When a 400 V, 100 A contact opens, its arc has to be drawn away from the tips, split and cooled. Two of these parts stand one behind the other in each gap. Heights are from the middle of the contact bridge, sideways sizes from its centreline.

- The bridge ends in a horn, 5.5 mm wide at height 13 and narrowing to a rounded end at 14.6. It moves straight through the plane of the part and must never touch it.
- The chamber's side walls are 8.0 mm to one side and 7.4 to the other.
- On the 8.0 side a moulded comb offers a slot 0.97 mm wide, 2.6 deep, from height 13 to 19.3. It must hold the part without any fastener.
- Slots are 2.1 mm apart, and the gas needs a way between.
- 1.6 million a year, loaded by hand; one part serves above and below, left and right.

Steel pulls an arc towards itself, so a flat steel plate with a notch round the horn does the job. The notch is 7.6 mm wide at its mouth and 5 mm at its root, which lies 0.9 mm beyond the horn's tip. The legs flank the horn without touching it, and the arc is drawn into the root.

The plate is 15.2 mm wide and nearly fills the chamber, with 0.2 mm left at the free side. It is 1 mm thick, so the 0.97 mm slot grips it by one edge, and 1.1 mm stays open between neighbours for gas.

The slot takes either edge of the plate, so the notch sits in the plate's middle, 0.4 mm from the horn's centreline towards the slot, and both legs are 3.8 mm wide. A notch centred on the horn would make one leg 4.2 mm wide and the other 3.4. Loaded back to front, it would stand 0.8 mm off and leave the horn only 0.2 mm, while the bridge has 0.3 mm of play to each side, so the two could touch. With the notch in the middle, either edge may go into the slot, and the horn keeps 0.6 mm on its nearer side.

At 1.6 million a year it has to be a single stamping without bends. Corners are rounded by 0.5 mm. Nickel plating keeps the mild steel from rusting.

CAD program (OpenSCAD, mm):

```openscad
// Arc plate.

$fn = 96;

MODULE = 17.8;
SEAM = MODULE / 2;
WALL = 1.5;
PARTITION = 1.8;
PLAY = 0.2;
BRIDGE_L = 29.2;
HORN_W = 4;
PLATE_T = 1;
PLATE_Z = 13;
PLATE_END = 19.3;
SPARE = 0.5;
PLATE_IN = PARTITION / 2 - SEAM;
PLATE_OUT = SEAM - WALL - PLAY;
PLATE_ROOT = BRIDGE_L / 2 + 0.9;
PLATE_MID = (PLATE_IN + PLATE_OUT) / 2;  // the notch sits here, so that either edge may go into the slot
PLATE_CORNERS = [
    [PLATE_IN, PLATE_Z],
    [PLATE_MID - HORN_W + PLAY, PLATE_Z],
    [PLATE_MID - HORN_W / 2 - SPARE, PLATE_ROOT],
    [PLATE_MID + HORN_W / 2 + SPARE, PLATE_ROOT],
    [PLATE_MID + HORN_W - PLAY, PLATE_Z],
    [PLATE_OUT, PLATE_Z],
    [PLATE_OUT, PLATE_END],
    [PLATE_IN, PLATE_END]
];

// Rounds the outer and the inner corners of a profile.
module rounded(r) {
    offset(r = r) offset(delta = -r)
        offset(r = -r) offset(delta = r)
            children();
}

module plate() {
    linear_extrude(height = PLATE_T)
        rounded(PLATE_T / 2)
            polygon(PLATE_CORNERS);
}

plate();
```
